Four live bars leave a steel switch box through its back and enter a busway, and this part must insulate them from the steel on the way. Datum: inner face of the back, midway between the bars, which stand at x = ±31 and ±93 mm. With fingers and rivets each fills 15.4 x 30 mm.

The back is 1.5 mm thick with a window 230 x 56 mm and M5 studs at (±62, ±34). Inside, a steel chassis with a window 218 x 45 mm lies 21.5 to 23.5 mm above the datum. Outside is the busway's outlet, 221 x 50 mm, and its busbars begin 20.5 mm below the datum. Service is 240 V at 200 A, with warm copper. 1,200 are made a year.

Insulation beside warm copper should hold its shape and resist tracking, so the part is glass-filled polyester (BMC), compression moulded in one piece.

A 4 mm flange of 244 x 82 mm covers the window's edges and takes the four studs. Four sleeves pass through it. Inward they rise 36 mm above the back, 12.5 mm past the chassis. Outward they reach 17 mm below it, which stops them 3.5 mm short of the busbars.

Each sleeve is 29 x 42 mm outside and 21 x 34 mm inside at the flange. That leaves 2 mm at the bar's edges and 2.8 mm at the rivet heads, so the bar can find its busbar without touching plastic. Together the sleeves measure 215 x 42 mm and pass both the chassis and the outlet.

Walls taper by 1° from the flange in both directions, so the two mould halves draw straight off.

CAD program (CadQuery, mm):

```python
"""Stab base. Four sleeves shroud the bars from above the chassis into the busway, with 2 of room at their edges and 2.8 at the rivet heads.

z = 0 is the flange's face toward the inside of the box, 4 above the brief's datum, and +z points out to the busway.
"""

import math

import cadquery as cq

SCREW_CLEAR = 5.8
DRAFT = 1
PITCH = 62
BASE_WALL = 4
WINDOW = (230, 56)
SLEEVE_W = 29
SLEEVE_L = 42
STAB_STUDS = [(x, y) for x in (-PITCH, PITCH) for y in (-34, 34)]

plate = cq.Sketch().rect(WINDOW[0] + 14, WINDOW[1] + 26).vertices().fillet(4)
sleeves = (
    cq.Sketch()
    .rarray(PITCH, 1, 4, 1)
    .rect(SLEEVE_W, SLEEVE_L)
    .reset()
    .vertices()
    .fillet(4)
    .reset()
)
bore_w = SLEEVE_W - 2 * BASE_WALL
bore_l = SLEEVE_L - 2 * BASE_WALL

base = cq.Workplane("XY").placeSketch(plate).extrude(BASE_WALL, taper=DRAFT)
for reach in (21, -32):
    base = base.union(
        cq.Workplane("XY").placeSketch(sleeves).extrude(reach, taper=DRAFT)
    )
    flare = 2 * abs(reach) * math.tan(math.radians(DRAFT))
    bore = (
        cq.Workplane("XY")
        .rect(bore_w, bore_l)
        .workplane(offset=reach)
        .rect(bore_w + flare, bore_l + flare)
        .loft(ruled=True)
        .val()
    )
    base = base.cut(
        cq.Workplane("XY")
        .rarray(PITCH, 1, 4, 1)
        .eachpoint(lambda loc: bore.moved(loc))
    )
base = base.cut(
    cq.Workplane("XY")
    .pushPoints(STAB_STUDS)
    .circle(SCREW_CLEAR / 2)
    .extrude(BASE_WALL)
)

result = base
```
